In a cooler for electrical cabinets, the cabinet's air falls through a sheet-steel duct. A fan blows room air against the outside of the duct's front wall, and the room can be 10 K warmer than the cabinet. A lining on the inside of that wall should slow the heat.

- Wall: flat, 109.2 mm wide between the side walls, 153 mm from its lower end to the top
- Sealant beads reach up to 3 mm from the side walls and from the top
- The lowest 7 mm of the wall laps into a hood and stays bare
- Duct depth before lining: 57.8 mm; at least 5,000 mm² must stay free for 120 m³/h
- The lining must stay put in moving air, day and night, with no access for repair
- One for each unit, 3,000 units a year

Foam conducts roughly a thousand times less heat than the steel behind it, so even a thin sheet helps. Closed cells keep moisture out, and an adhesive back holds the sheet over its whole area, with no fastener through a wall that has to stay tight.

It is a plain rectangle, 103.2 x 139 mm, cut with a steel-rule die. The width leaves 3 mm at each side wall and the length leaves 3 mm at the top, so the foam sticks to bare sheet and does not ride up on the sealant. At the bottom it ends 11 mm above the wall's edge, clear of the part that laps into the hood.

The thickness is 3 mm. It takes 5% of the duct's depth and leaves 109.2 x 54.8 mm, or 5,980 mm². The air then moves at 5.6 m/s.

CAD program (build123d, mm):

```python
"""Duct liner."""

from build123d import *

SHEET = 1
SEAM = 0.2
THIN_FOAM = 3
BEAD = 4
PLENUM_X = 111
DUCT_LEFT = 1
DUCT_RIGHT = PLENUM_X + SEAM + SHEET
DUCT_FOOT = 243
DUCT_TOP = 390


def span(u0, u1, v0, v1):
    return [(u0, v0), (u1, v0), (u1, v1), (u0, v1)]


plane = Plane.XY
outline = span(0, DUCT_RIGHT - DUCT_LEFT - 2 * BEAD, 0, DUCT_TOP - DUCT_FOOT - 2 * BEAD)
start = 0
t = THIN_FOAM

with BuildPart() as part:
    with BuildSketch(plane.offset(start)):
        Polygon(*outline, align=None)
    extrude(amount=t, dir=plane.z_dir)

result = part.part
```
